- Holds a motor's lead where it leaves the foot of a rotary unit, so that a pull never reaches the windings.
- It sits in a pocket of the aluminium foot: 29.5 mm long, 6 mm deep from the foot's outer edge, 5 mm high, open at the top and outside. The two inner corners have a radius of 2.2 mm.
- Datum: the pocket's left end, its floor and the outer edge.
- The lead is round, 3.5 mm thick with a soft sheath. It lies on the floor, crossing the pocket at 5.5 mm from the left end.
- Two M2 countersunk screws come up through the floor at 15 and 25 mm, 3 mm in from the outer edge, and reach 4 mm above it.
- A rotor turns 0.5 mm above the pocket's top.
- Indoors, dry. 50 a year.

The lead must be gripped without cutting its sheath, under a rotor that leaves no room for screw heads. Acetal is smooth, holds an M2 thread and mills cleanly from bar.

The block is 29.2 × 5.85 × 5 mm. It has 0.15 mm of play at each end and at the back, and its 2.2 mm corners follow the pocket. Its top is flush, so the 0.5 mm under the rotor stays free.

A channel 3.5 mm wide and 3.2 mm high crosses the underside at the lead. The lead is 3.5 mm thick, so tightening the screws squeezes it by 0.3 mm. Above the channel 1.8 mm of acetal remains.

Both M2 holes are tapped right through and take the screws from below. They lie on one side of the lead, the nearer one 9.5 mm away, so the grip relies on the block's stiffness. It is to be tested with a pull on the lead.

The model, in CadQuery:

```python
"""Lead block. The origin is on the rotor's axis, at the foot's underside: the pocket's left end is at x = -26, its outer edge at y = -39.5 and its floor at z = 2."""

import cadquery as cq

DRUM_D = 79
FOOT_T = 7
DRUM_R = DRUM_D / 2
LEAD_CLAMP_X, LEAD_CLAMP_W, LEAD_CLAMP_Z = (-26, 3.5), 6, 2
MOTOR_LEAD = (-20.5, 3.6)
LEAD_D = 3.5
LEAD_GRIP = 0.3

LEAD_CLAMP_BOLTS = [(x, -DRUM_R + LEAD_CLAMP_W / 2) for x in (-11, -1)]

x0, x1, back = LEAD_CLAMP_X[0] + 0.15, LEAD_CLAMP_X[1] - 0.15, LEAD_CLAMP_W - DRUM_R - 0.15

piece = (
    cq.Workplane("XY", origin=(x0, -DRUM_R, LEAD_CLAMP_Z))
    .box(x1 - x0, back + DRUM_R, FOOT_T - LEAD_CLAMP_Z, centered=False)
    .edges("|Z and >Y")
    .fillet(2.2)
    .faces(">Z")
    .workplane(origin=(0, 0, 0))
    .pushPoints(LEAD_CLAMP_BOLTS)
    .hole(2)
)

# squeezes the motor's lead
lead = cq.Workplane("XY", origin=(MOTOR_LEAD[0] - LEAD_D / 2, -DRUM_R, 0)).box(
    LEAD_D, back + DRUM_R, LEAD_CLAMP_Z + LEAD_D - LEAD_GRIP, centered=False
)

result = piece.cut(lead)
```
